Folding dust covers close both ends of each linear axis, and each needs a stiff rim where it meets the end plate. The fitter must be able to release the cover from outside that plate, without reaching in.

Sizes are from the screw's axis. The cover is an upside-down U, 248 wide, from 34 below the axis to 59 above it, with folds 26 deep. Its last fold ends in a flat cloth flap about 10 wide along the inner edge, to be glued on. M3 screws come through the plate at (0, 51), (±70, 51), (±116, 13) and (±116, -22) and reach 2.5 mm past it. At the motor end the middle one is left out.

The guide rails end just behind the plate and reach out to ±95.5; the body's top there is 35 below the axis. The load is only the pull of the cloth. 800 a year.

Nothing can hold a nut inside the folds, so the frame carries the threads itself. Sheet steel, 2 mm thick, gives an M3 screw four turns, enough for the pull of cloth. Aluminium of that thickness would wear sooner under repeated service.

The U is cut by laser from DC01, tapped and painted black. At 800 a year a punch would be possible, but the laser needs no tool.

The frame is 246 mm wide, 1 mm inside the folds at each side. Its opening is 194 mm wide, which passes the rails with 1.5 mm a side, and its legs end 1 mm above the level of the rail seats. That leaves bands 26 to 27 mm wide. The inner part of the band takes the glued flap and the outer part the seven threads, so no screw goes through the cloth. All corners are rounded to 3 mm, so that they do not cut it.

The model, in build123d:

```python
"""Plate frame."""

from build123d import *

AXIS_Z = 80  # the screw's axis above the linear axis's mounting face, from which the heights below are counted
FOLD_TOP = 139
FOLD_FOOT = 46
FRAME_T, FRAME_W, FRAME_OPEN_W, FRAME_OPEN_Z, FRAME_R = 2, 246, 194, 112, 3
TOP_SCREWS = [(x, 131) for x in (-70, 0, 70)]
SIDE_SCREWS = [(x, z) for x in (-116, 116) for z in (58, 93)]
END_PLATE_SCREWS = TOP_SCREWS + SIDE_SCREWS


def mirrored(half):
    return half + [(-x, y) for x, y in reversed(half) if x]


FRAME_LEG = [(FRAME_OPEN_W / 2, FOLD_FOOT), (FRAME_W / 2, FOLD_FOOT), (FRAME_W / 2, FOLD_TOP)]
PLATE_FRAME_OUTLINE = mirrored([(x, z - AXIS_Z) for x, z in [(FRAME_OPEN_W / 2, FRAME_OPEN_Z), *FRAME_LEG]])
corners = PLATE_FRAME_OUTLINE
holes = [(x, z - AXIS_Z, 3) for x, z in END_PLATE_SCREWS]

with BuildPart() as frame:
    with BuildSketch() as outline:
        Polygon(*corners, align=None)
        fillet(outline.vertices(), FRAME_R)
        for x, y, d in holes:
            with Locations((x, y)):
                Circle(d / 2, mode=Mode.SUBTRACT)
    extrude(amount=FRAME_T, dir=(0, 0, 1))

result = frame.part
```
